When a rotor of this drone pulls with 48 N, its arm levers upward against the outboard root clamp with 570 N, and the upper half of that clamp must hold it. The part sits under a 3 mm top plate. From the plate's underside, midway between the screws, the axis of the 22 mm arm tube is 14.1 mm down, and it comes nearer the plate going outward, at 4 degrees. The lower half's top faces are 14.5 mm down on the left, looking outward, and 18.5 mm down on the right. On each side, 14.5 mm from the middle, an M3 screw comes up through the lower half to 8 mm below the plate, and an M3 × 8 screw comes down through the plate. The tube must stay gripped with the top plate removed. We build 1,200 clamps a year.

To keep its grip without the top plate, the cap has to be drawn down by the screws from below, so it carries the threads itself. Each M3 hole is tapped right through: the lower screw enters from one end and the plate's screw from the other. On the short side they engage 5.5 and 5 mm of the 13.5 mm, so they can't meet. With the plate off, each lower screw holds 285 N.

The legs are 13.5 and 17.5 mm long, which leaves 1 mm over the lower half on both sides. The screws therefore squeeze the tube before metal meets metal, and the step keeps the cap from going on back to front.

It is milled from 6061, 8 mm thick and 37 mm long, then anodised. The tilted 22 mm trough leaves at least 2.7 mm of metal above the tube.

CAD program (CadQuery, mm):

```python
"""Outer cap, drawn upside down: z = 0 is the top plate's underside, z points down and x inward along the arm."""

import math
import cadquery as cq

SIDES = (1, -1)


def sin(degrees):
    return math.sin(math.radians(degrees))


def cos(degrees):
    return math.cos(math.radians(degrees))


def tan(degrees):
    return math.tan(math.radians(degrees))


DIHEDRAL = 4
BAY_H = 30
TUBE_D = 22
CLAMP_AT = (79, 106)
CLAMP_T, CLAMP_PITCH = 8, 29
CLAMP_SHORT = 13.5
CLAMP_STEP = 4  # on one side the split lies lower, so that a cap closes only the right way round
SEAT_RISE = (CLAMP_AT[1] - CLAMP_AT[0]) / 2 * tan(DIHEDRAL)
LOW_SEAT = (CLAMP_SHORT, BAY_H / 2 - SEAT_RISE)


def clamp_half(height, seat_z):
    """Half a root clamp, standing on its plate: a cap. The seat's z grows along x.
    Screws from below draw the tapped cap down, so the arm stays clamped when the top plate is off."""
    low, high = height, height + CLAMP_STEP
    half = (
        cq.Workplane("XY")
        .slot2D(CLAMP_PITCH + CLAMP_T, CLAMP_T, 90)
        .pushPoints([(0, i * CLAMP_PITCH / 2) for i in SIDES])
        .circle(3 / 2)
        .extrude(high)
    )
    step = cq.Workplane("XY", origin=(0, 0, low)).box(
        CLAMP_T, CLAMP_PITCH, CLAMP_STEP, centered=(True, False, False)
    )
    seat = (
        cq.Workplane(cq.Plane((0, 0, seat_z), (0, 1, 0), (cos(DIHEDRAL), 0, sin(DIHEDRAL))))
        .center(0, TUBE_D / 2)
        .slot2D(2 * TUBE_D, TUBE_D, 90)
        .extrude(CLAMP_T, both=True)
    )
    return half.cut(step).cut(seat)


result = clamp_half(*LOW_SEAT)
```
